The rear of a robot's shoulder drive needs a cap that also carries the joint's second bearing. Distances run back from the drive's rear face.

- Drive: 57 mm across, with a 47.8 mm spigot 1 mm high. Three M2.5 screws, evenly spaced on a 52.5 mm circle, go through the cap into the case; one lies opposite the board's socket.
- A 47 mm circuit board ends at 2.6 mm. At one side its socket reaches 8.2 mm, and a plug hood 17 mm wide reaches 9.4 mm. The hood's latch hooks into a hole of about 4.5 mm, 21.5 mm off the axis.
- Bearing: spherical, 8 mm bore, its ball from 11.5 to 19.5 mm on the axis.
- The shoulder's 40 N m of bending acts over the 55.5 mm between the two bearings.
- Dry rooms; 100 a year.

The bending gives 40,000 / 55.5 = 720 N at the second bearing, so this cap is a structural part. I turn it from 7075 with the journal in one piece.

The journal is 7.96 mm in diameter and 8 mm long, for a ball that is bonded on. Loaded at its middle it sees 720 x 4 / 49.5 = 58 MPa at the root. A 10.5 mm shoulder holds the ball 0.5 mm off the lid.

Inside, a 20 mm boss thickens the lid to 5 mm under the journal. Round it the lid is 2.5 mm, which leaves room for the socket. The outer wall keeps its full 4.6 mm and carries the force to the case, centred on the drive's spigot.

An 18 mm wide window lets the plug in, with the latch's hole above it. It thins the lid there to 1.5 mm. Notches in the rim sink the three screw heads. They reach in to 23.25 mm from the axis. A room round the boss that cleared the whole board, 47.6 mm across, would reach out to 23.8 mm, and the notches would break into it: three slits, 0.55 mm wide, open over the board. So the room is only 45 mm across where it lies deeper than 6 mm, which leaves 0.75 mm of wall at each notch. The cap is black anodised.

The model, in OpenSCAD:

```openscad
/*
Roll cap. journal: the cap of a shoulder roll unit, which keeps its full wall and carries a bearing.

z = 0 is the drive's front face and z = -46 its rear face; back is -z, and the plug comes from +x.
*/

$fn = 96;
eps = 0.01;

PLAY = 0.04;  // off the shaft of a bonded seat; on the cap's bore over the drive's spigot
LEAD_IN = 0.4;
CLEARANCE = 2.9;  // for the M2.5 cover screws
hood = 17;  // width of the XT30 plug's hood
LATCH_HOLE = 4.5;

// The small drive
d = 57;
back = -46;
end = -57;
cover_circle = 52.5;
cover_angles = [60, 180, 300];
seat = 48;
board = 47;
cap = 57;
cap_wall = 1.5;
cap_edge = 1.5;
cap_seat = -54.3;
latch = 21.5;

HEAD_NOTCH = 6;

// GE 8 C, the joint's second bearing
bearing_bore = 8;
ball_w = 8;

// Roll cap
lid = 2.5;
boss = 20;
room = 45;
boss_z = -52;
shoulder = 10.5;
journal_z = -57.5;


// The turned piece, with its journal and the bore over the drive's spigot
module roll_cap_section() {
    journal = (bearing_bore - PLAY) / 2;
    bore = (seat - 0.2 + PLAY) / 2;
    tip = journal_z - ball_w;
    polygon([
        [0, tip],
        [journal - LEAD_IN, tip],
        [journal, tip + LEAD_IN],
        [journal, journal_z],
        [shoulder / 2, journal_z],
        [shoulder / 2, end],
        [cap / 2 - cap_edge, end],
        [cap / 2, end + cap_edge],
        [cap / 2, back],
        [bore + 0.3, back],
        [bore, back - 0.3],
        [bore, boss_z],
        [0, boss_z]
    ]);
}

// A rectangle with all its corners rounded
module oblong(x0, x1, y0, y1, radius) {
    translate([x0 + radius, y0 + radius])
        offset(r = radius)
            square([x1 - x0 - 2 * radius, y1 - y0 - 2 * radius]);
}

// Notches in the rim that take the heads of the cover screws
module head_notches() {
    for (a = cover_angles)
        rotate([0, 0, a])
            translate([0, 0, end - eps])
                linear_extrude(cap_seat - end + eps)
                    hull() {
                        translate([cover_circle / 2, 0]) circle(d = HEAD_NOTCH);
                        translate([d, 0]) circle(d = HEAD_NOTCH);
                    }
}

module cover_holes() {
    for (a = cover_angles)
        rotate([0, 0, a])
            translate([cover_circle / 2, 0, cap_seat - eps])
                cylinder(d = CLEARANCE, h = back - cap_seat + 2 * eps);
}

module roll_cap() {
    half = hood / 2 + 0.5;

    difference() {
        rotate_extrude() roll_cap_section();

        // stays inside the head notches
        translate([0, 0, end + lid])
            linear_extrude(boss_z - end - lid + eps)
                difference() {
                    circle(d = room);
                    circle(d = boss);
                }

        head_notches();
        cover_holes();

        // window of the sockets
        translate([0, 0, end + cap_wall])
            linear_extrude(back - end - cap_wall + eps)
                oblong(board / 4, cap, -half, half, 4.5);

        translate([latch, 0, end - eps])
            cylinder(d = LATCH_HOLE, h = cap_wall + 2 * eps);
    }
}

roll_cap();
```
